Top fitting of a miniature coil-over shock for a rock crawler. It hangs the shock on the frame and closes its tube.

Datum: the centre of the frame's ball; distances run down the shock.
- Ball 2.6 mm, on a stud that stands across the shock; fitted and removed by hand.
- Tube: nylon, 3.2 mm outside, its open end at 3.4 mm. It is never taken apart again.
- Spring: 4 mm outside, 0.3 mm wire, round the tube; its upper end bears at 6.6 mm.
- When the shock is fully shut, the rod's piston, 1.6 mm across with a flat end of 1.3 mm, strikes this part at 3.4 mm with up to 13 N. When fully open, the tube pulls with 5 N.
- Yearly need 80,000.

Three jobs meet in one small piece: eye, stop and spring seat. It is moulded in nylon, the same plastic as the tube, so the two can be welded.

The tube enters a bore 3.2 mm deep, slightly tapered from 3.3 mm at the mouth to 3.24 mm, which guides it and lets the slide withdraw. The skirt round it is 4.4 mm across. Its end face, 0.55 mm wide, carries the spring's last coil.

In a plain bore the weld has nothing to start on: the tube is loose all round, by 0.02 mm even at the narrow end, and meets the floor flat on flat. So the last 0.5 mm of the bore narrows as a cone, from 3.24 to 2.8 mm. The tube's rim meets the cone on a line, and an ultrasonic weld melts an overlap that grows to 0.2 mm all round as the tube goes home. That is 0.4 mm³ of melt, and the gap round the tube has room for nearly 1 mm³. The seam is about 4.7 mm², and the pull of 5 N makes 1.1 MPa in it.

The bore's floor is the stop. Under the piston's flat end 13 N makes 13 / 1.33 = 9.8 MPa, and the neck between floor and eye, 2.3 × 1.4 mm, sees 4 MPa. The eye has a 2.65 mm socket with 2.45 mm mouths that stretch 6 % over the ball. The parting runs through the axis, so the outside of the eye comes free. The two pins that form the socket are 8 % wider than its mouths and are sprung out of them, which unfilled nylon bears while it is warm.

The part in CadQuery (millimetres):

```python
"""Shock cap."""

import math
import cadquery as cq

SOCKET_D = 2.65
SOCKET_MOUTH = 2.45
EYE_D = 4
EYE_T = 1.4
CAP_D, CAP_FLOOR, CAP_END = 4.4, 3.4, 6.6
BODY_D = 3.2
WELD_OVERLAP, WELD_DEPTH = 0.2, 0.5  # the bore's end is a cone, into which the tube's rim melts


def polar(radius, angle, centre=(0, 0)):
    return (centre[0] + radius * math.cos(math.radians(angle)), centre[1] + radius * math.sin(math.radians(angle)))


def make_eye(plane):
    """An eye that snaps over a ball stud, with a flat neck along the plane's x."""
    radius, neck_x, neck_radius = EYE_D / 2, 2.6, 0.85
    angle = math.degrees(math.acos((radius - neck_radius) / neck_x))
    return (
        cq.Workplane(plane)
        .moveTo(*polar(radius, -angle))
        .lineTo(*polar(neck_radius, -angle, (neck_x, 0)))
        .threePointArc((neck_x + neck_radius, 0), polar(neck_radius, angle, (neck_x, 0)))
        .lineTo(*polar(radius, angle))
        .threePointArc((-radius, 0), polar(radius, -angle))
        .close()
        .moveTo(0, 0)
        .circle(SOCKET_MOUTH / 2)
        .extrude(EYE_T / 2, both=True)
        .cut(cq.Workplane(plane).sphere(SOCKET_D / 2))
    )


CAP_BORE = [(0, -CAP_FLOOR), (BODY_D / 2 - WELD_OVERLAP, -CAP_FLOOR), (BODY_D / 2 + 0.02, -CAP_FLOOR - WELD_DEPTH), (BODY_D / 2 + 0.05, -CAP_END), (0, -CAP_END)]


def make_shock_cap():
    cap = (
        cq.Workplane("XZ")
        .polyline([(0, -2.2), (1.1, -2.2), (CAP_D / 2, -3.1), (CAP_D / 2, -CAP_END), (0, -CAP_END)])
        .close()
        .revolve(360, (0, 0), (0, 1))
        .edges(cq.selectors.NearestToPointSelector((0, 0, -3.1)))
        .fillet(0.6)
    )
    eye = make_eye(cq.Plane(origin=(0, 0, 0), xDir=(0, 0, -1), normal=(0, 1, 0)))
    bore = cq.Workplane("XZ").polyline(CAP_BORE).close().revolve(360, (0, 0), (0, 1))
    return cap.union(eye).cut(bore)


result = make_shock_cap()
```
